Inside a clockwork metronome, one piece must hold the mainspring's inner end, stop the winding shaft from running back, and cover the open side of the spring barrel. Positions run rightward from the left plate's inner face.

The shaft has a 3.0 mm knurl from 0.15 to 4.75, ending at a 3.44 mm shoulder. The spring is strip 0.05 × 2.2 mm, lying from 2.55 to 4.75; its eye is coiled to 2.45 mm radius and has to grip, and its end is hooked inward, 0.7 mm long with a 0.3 mm bend. The barrel's room is 10.3 mm in radius, opens at 2.8 and ends at 4.9; the barrel turns while this piece stands. A springy pawl on the left plate reaches in to 1.35, its nose resting 4.4 mm from the axis.

The shaft is wound clockwise, seen from the right. Torque never exceeds about 1.25 N mm on the spring. Greased, indoors. Quantity: 60,000 a year.

All three jobs share one axis and one torque, so they fit in a single nylon (PA6) moulding with a straight pull. The 2.9 mm bore is pressed on the 3.0 mm knurl up to the shoulder.

At the left are 15 ratchet teeth, 5 mm in radius and 0.6 high, 1.55 mm wide to cover the pawl's reach. At 1.25 N mm the pawl holds only 0.25 N. Next comes a flange 0.7 mm thick and 10.7 in radius, which overlaps the barrel's room and stands 0.4 mm clear of its rim.

The core is 2.8 mm in radius, larger than the spring's eye, so the eye grips it and keeps its hook in place. A 0.45 mm chamfer opens the eye as it is pushed on. The hook drops into a slot 1 mm wide, whose one flank flares outward to leave room for the bend.

The part in FreeCAD (millimetres):

```python
"""Ratchet. Ratchet wheel, spring core and the barrel's cover in one, pressed on the arbor's knurl.

z runs rightward along the arbor, which is the winding shaft. The left plate's inner face is at z = -8.6 (PLATE_X).
"""

import FreeCAD as App
import Part
from FreeCAD import Vector
from math import cos, radians, sin


def polar(r, angle):
    return r * cos(radians(angle)), r * sin(radians(angle))


def prism(points, z, height):
    outline = [Vector(x, y, z) for x, y in points]
    wire = Part.makePolygon(outline + outline[:1])
    return Part.Face(wire).extrude(Vector(0, 0, height))


KNURL_D = 3
GAP = 0.15
PLATE_X = -8.6
BARREL_X = -2.8
WEB = 0.9
FLANGE_R = 10.7
FLANGE_T = 0.7
STRIP_T = 0.05
STRIP_W = 2.2
HOOK_R = 0.3
CORE_R = 2.8
RATCHET_R = 5
RATCHET_ROOT = 4.4
RATCHET_TEETH = 15
SEAT_X = BARREL_X - WEB - GAP
STRIP_X = SEAT_X - STRIP_W
FLANGE_X = STRIP_X - GAP - FLANGE_T

hook = STRIP_T / 2 - HOOK_R
step = 360 / RATCHET_TEETH
teeth = [
    polar(r, 90 + step * k + a)
    for k in range(RATCHET_TEETH)
    for r, a in ((RATCHET_R, -3), (RATCHET_R, 0), (RATCHET_ROOT, 0))
]

ratchet = prism(teeth, PLATE_X + GAP, FLANGE_X - PLATE_X - GAP)
flange = Part.makeCylinder(FLANGE_R, FLANGE_T, Vector(0, 0, FLANGE_X))
core = Part.makeCylinder(CORE_R, STRIP_W + GAP, Vector(0, 0, STRIP_X - GAP))
rim = [e for e in core.Edges if e.BoundBox.ZMin > SEAT_X - 0.01]
core = core.makeChamfer(0.45, rim)  # opens the spring's eye as it is pushed on

# slot for the spring's inner hook
slot = prism(
    [
        (0, hook - 1),
        (CORE_R + 1, hook - 1),
        (CORE_R + 1, hook + 1.3),
        (CORE_R - 0.3, hook),
        (0, hook),
    ],
    STRIP_X - GAP,
    STRIP_W + GAP,
)
bore = Part.makeCylinder((KNURL_D - 0.1) / 2, -PLATE_X, Vector(0, 0, PLATE_X))

result = ratchet.fuse(flange).fuse(core).cut(slot).cut(bore).removeSplitter()
Part.show(result)
```
